On the handle end of a rotisserie spit, a wire loop carrying a balance weight is clamped between the handle and this collar. Take the spit's shoulder as datum. Outward from it stands an M8 stud, 30 mm long, with a relief 6.4 mm in diameter over the first 2.5 mm; inward, the spit's corners are turned to 9.8 mm over 16 mm. The loop is of 6 mm wire, its two legs 14.2 mm apart between centres, and the handle needs 12 mm of stud beyond it. Lifting the roast puts 60 N on the handle, about 80 mm out from the shoulder. The collar gets warm, greasy and wet. 20,000 a year are required.

Lifting gives 60 N × 80 mm = 4.8 N m at the shoulder. On the 6.4 mm relief alone that is about 190 MPa, before any notch effect. The spit's C45 steel yields at 340 MPa or more, so the relief bears a lift by itself, with a factor of about 1.8 before that notch effect. The collar is still more than a nut: a 15 mm sleeve, bored 10 mm, reaches back over the 9.8 mm seat. It has 0.1 mm of play all round, and a lift shifts its mouth by only about 0.02 mm, so it takes no share of the normal load. It is a backstop: if an overload bends the relief by about 0.4°, the sleeve meets the seat and takes up further bending.

The threaded part is 12 mm long. With the 6 mm loop it leaves the 12 mm of stud that the handle needs.

The outside is a plain 18 mm cylinder. Its end face backs both legs of the loop, whose crests lie 14.2 mm apart, and the sleeve keeps a 4 mm wall.

Everything is round and on one axis, so the piece is turned, counterbored, tapped and parted from bar. Free-cutting steel 11SMnPb30 suits that, as nothing is welded to it. Nickel and chrome keep off rust.

The model, in CadQuery:

```python
"""Collar. A nut with a sleeve. The origin lies on the rod's shoulder."""

import cadquery as cq

STUD_D = 8
BREAK = 0.5  # chamfer on turned edges
COLLAR_D, COLLAR_L, SLEEVE_BORE, SLEEVE_L = 18, 12, 10, 15

collar = (
    cq.Workplane("XY", origin=(0, 0, -SLEEVE_L))
    .circle(COLLAR_D / 2)
    .extrude(SLEEVE_L + COLLAR_L)
    .edges("%CIRCLE")
    .chamfer(BREAK)
    .faces("<Z")
    .workplane()
    .cboreHole(STUD_D, SLEEVE_BORE, SLEEVE_L)
)

result = collar
```
